This plate closes the top of a drone's hub and stops its folding arms. Datum: hub centre, underside of the plate.

Eight arms lie at 22.5 degrees and every 45 on. Each is a 56 mm round sleeve that hinges upward about a level axis at radius 172, 32 below the datum, and must stop at 85 degrees. Its bracket has two cheeks 57 apart, with M5 screws at radii 183 and 257 and 5 mm dowels at 161, all 35 either side of the arm line. In flight each bracket presses inward with up to 6.8 kN through its dowels.

Posts with M5 threads stand at radius 246 on both axes, and at 105 on the diagonals. A box lid 133 across corners must lift out at the centre. Four dampers with M3 studs sit at x, y = ±58. Cables need 16 mm grommet holes at (±200, 0), (0, ±140) and radius 128 on the diagonals.

100 a year; damp air.

Eight open slots dominate this plate. Each is 57 mm wide, like the gap between the cheeks, and has a round end. That end is the stop: a 56 mm sleeve at 85 degrees touches the plate's lower edge at 172 + (32 cos 85 - 28) / sin 85 = 146.7 mm from the centre, so the slot ends at 146.6.

The slots leave a ring inside them and a lobe between each pair. The arms press this ring inward, and screws into the four posts at radius 105 keep it from buckling.

At 3 mm thick, the dowel holes bear 6800 / (2 x 5 x 3) = 227 MPa, hence 7075-T6, milled from sheet and anodised. A 140 mm hatch passes the lid with 3.5 mm to spare all round. The dampers' studs screw straight into M3 threads in the plate, their centres 12 mm from the hatch's edge. Two 56 mm vents lie at y = ±200.

The model, in FreeCAD:

```python
"""Upper plate."""

import math
import FreeCAD as App
import Part
from FreeCAD import Vector

ARMS = 8
FIRST_ARM = 22.5
FOLD_R, FOLD_RANGE = 172, 85  # radius of the arms' hinges, and the angle at which the arms stop
CLEAR = {3: 3.4, 4: 4.5, 5: 5.5, 6: 6.6}


def sin(angle):
    return math.sin(math.radians(angle))


def cos(angle):
    return math.cos(math.radians(angle))


def polar(r, angle):
    return r * cos(angle), r * sin(angle)


def corners(x, y):
    return [(x, y), (-x, y), (-x, -y), (x, -y)]


PLATE_T, PLATE_GAP, PLATE_FLAT, PLATE_CORNER = 3, 64, 260, 266
PLATE_Z = PLATE_GAP / 2
POST_R = 246
INNER_POST_R = 105  # these four keep the upper plate, which the arms press inward, from buckling
POST_SPOTS = [polar(POST_R, 90), polar(POST_R, 270), *(polar(INNER_POST_R, 45 + 90 * k) for k in range(4))]
RIM_SPOTS = [polar(POST_R, 90 * k) for k in range(4)]
VENT_R, VENT_D = 200, 56
LOOM_X = 200
FEED_Y = 140
THROTTLE_R = 128
LOOM_HOLE = 16
LOOM_SPOTS = [(LOOM_X, 0), (-LOOM_X, 0)]
UPPER_GROMMETS = [*LOOM_SPOTS, (0, FEED_Y), (0, -FEED_Y), *(polar(THROTTLE_R, 45 + 90 * k) for k in range(4))]
HATCH_D = 140  # the power box opens through it
DAMPER_XY = 58
SLEEVE_D = 56
DOWEL_HOLE = 5.05
CRADLE_GAP = 57
CHEEK_Y = 35
OUTER_SCREW_X = 85
CRADLE_SCREWS = [(x, s * CHEEK_Y) for x in (11, OUTER_SCREW_X) for s in (-1, 1)]
CRADLE_DOWELS = [(-11, s * CHEEK_Y) for s in (-1, 1)]  # these two locate an arm's bracket, and take its 6.8 kN with 173 MPa of shear in the dowels
SLOT_W = CRADLE_GAP
SLOT_END = FOLD_R + (PLATE_Z * cos(FOLD_RANGE) - SLEEVE_D / 2) / sin(FOLD_RANGE) - 0.05  # the fold's stop


def on_arms(shape):
    """Copies of a shape drawn along +x, one on each arm."""
    return [shape.rotated(Vector(0, 0, 0), Vector(0, 0, 1), FIRST_ARM + k * 360 / ARMS) for k in range(ARMS)]


def holes(spots, d):
    return [Part.makeCylinder(d / 2, PLATE_T + 2, Vector(x, y, -1)) for x, y in spots]


def arm_holes(spots, d):
    """Holes placed from each arm's hinge."""
    return [h for hole in holes([(FOLD_R + x, y) for x, y in spots], d) for h in on_arms(hole)]


def arm_slots(end, width):
    """Round-ended slots from a radius outward, one along each arm, open at the rim."""
    r = width / 2
    a, b = Vector(end + r, r, -1), Vector(end + r, -r, -1)
    c, d = Vector(end + 200, -r, -1), Vector(end + 200, r, -1)
    wire = Part.Wire([
        Part.Arc(a, Vector(end, 0, -1), b).toShape(),
        Part.LineSegment(b, c).toShape(),
        Part.LineSegment(c, d).toShape(),
        Part.LineSegment(d, a).toShape(),
    ])
    return on_arms(Part.Face(wire).extrude(Vector(0, 0, PLATE_T + 2)))


def octagon(flat, rotation):
    """Plate with its flats at a given radius and a corner at a given angle."""
    r = flat / cos(180 / ARMS)
    points = [Vector(*polar(r, rotation + k * 360 / ARMS), 0) for k in range(ARMS)]
    return Part.Face(Part.makePolygon(points + points[:1])).extrude(Vector(0, 0, PLATE_T))


plate = octagon(PLATE_FLAT, FIRST_ARM).common(octagon(PLATE_CORNER, 0))
plate = plate.cut([
    *arm_holes(CRADLE_SCREWS, CLEAR[5]),
    *arm_holes(CRADLE_DOWELS, DOWEL_HOLE),
    *holes([*RIM_SPOTS, *POST_SPOTS[2:]], CLEAR[5]),
    *holes([polar(VENT_R, 90), polar(VENT_R, 270)], VENT_D),
    *arm_slots(SLOT_END, SLOT_W),
    *holes([(0, 0)], HATCH_D),
    *holes(UPPER_GROMMETS, LOOM_HOLE),
    *holes(corners(DAMPER_XY, DAMPER_XY), 3),  # M3
])

result = plate.removeSplitter()
Part.show(result)
```
